In a leg brace, something must limit how far the shin leans forward over the foot, and an orthotist must be able to set that limit with a screwdriver while the brace is worn. The stop works in a 6.8 mm bore that runs parallel to the shin, 14.5 mm ahead of the ankle pivot. The bore opens 40 mm above the pivot, and its top 18 mm is tapped M8. At a lean of 12°, a flat steel ear 3 mm thick meets the stop squarely at the pivot's height. Above the bore, the edge of an upright runs 5.5 mm from the bore's axis for 20 mm; then the upright widens, and 70 mm above the bore its edge is 2 mm from that axis. With the wearer's full weight on the ball of one foot, each stop is pressed with 3.1 kN. Eighty are needed a year.

The load is compression and the setting must be fine, so pin and screw are one solid piece, turned from 42CrMo4 bar and nickel plated.

The lower part is a plain 6.6 mm pin, free in the 6.8 mm bore. Under 3.1 kN it carries 91 MPa. Its end is flat, with only a 0.2 mm edge broken, because it bears on an ear just 3 mm thick: that contact sees about 175 MPa, and a domed end would dent it. The ear lies square only at 12°. One turn further in, the near edge of the pin's end bears, with 3.7 kN. It yields until some 1.5 mm bears, which gives back up to 0.2 mm, or 1° of lean. The pin then sees about 410 MPa, against a yield point of 900. So a new setting is checked again after the first steps.

The M8 thread is 10 mm long and starts 28 mm up, inside the tapped length with room to move both ways. One turn is 1.25 mm: from 12°, about 4° more lean or 6° less.

Above the thread a 5 mm stem stands 14 mm out of the bore. It clears the upright's edge by 3 mm and ends in a 1 mm slot, so the screwdriver reaches it from above, leant forward by some 6° to bring its handle past the upright. Low-strength thread locker, on one turn of the thread only and renewed at each change, holds the setting: it lets go at 0.5 to 1 N m. The slot stands about 3 under a straight blade, but only some 1.3 where it lies fore and aft, because the leant blade then lifts 0.5 mm out of it at one end. The medium grade all along the thread would hold with 10 N m or more, and the slot would tear.

The part in build123d (millimetres):

```python
"""Ankle stop. A solid pin with its screw in one; its flat end, at z = 0, bears on the ear."""

from build123d import *

PIVOT_HEAD_D = 14
DRIVE_SLOT_W = 1
DRIVE_SLOT_DEEP = 0.8
ANKLE_OUTLINE = [(9, -12), (19.5, -2), (20, 40)]
ANKLE_TOP = ANKLE_OUTLINE[-1][1]
CHANNEL_THREAD = 8
STOP_STEM = (5, 14)  # the slotted stem: across, and high above the bore's mouth
STOP_D, STOP_L, STOP_THREAD, STOP_CHAMFER, STOP_EDGE = 6.6, 38, 10, 0.7, 0.2
EDGE = 0.3


def turned(profile):
    """A piece revolved about z from its half section (r, z)."""
    with BuildPart() as piece:
        with BuildSketch(Plane.XZ):
            Polygon(*profile, align=None)
        revolve(axis=Axis.Z)
    return piece.part


STOP_TOP = ANKLE_TOP + STOP_STEM[1]
STOP_SHANK = [(STOP_D / 2 - STOP_EDGE, 0), (STOP_D / 2, STOP_EDGE), (STOP_D / 2, STOP_L - STOP_THREAD - STOP_CHAMFER), (CHANNEL_THREAD / 2, STOP_L - STOP_THREAD)]
STOP_HEAD = [(CHANNEL_THREAD / 2, STOP_L - STOP_CHAMFER), (CHANNEL_THREAD / 2 - STOP_CHAMFER, STOP_L), (STOP_STEM[0] / 2, STOP_L), (STOP_STEM[0] / 2, STOP_TOP - EDGE), (STOP_STEM[0] / 2 - EDGE, STOP_TOP)]

body = turned([(0, 0), *STOP_SHANK, *STOP_HEAD, (0, STOP_TOP)])
with BuildPart() as stop:
    add(body)
    with Locations((0, 0, STOP_TOP)):
        Box(PIVOT_HEAD_D, DRIVE_SLOT_W, 2 * DRIVE_SLOT_DEEP, mode=Mode.SUBTRACT)

result = stop.part
```
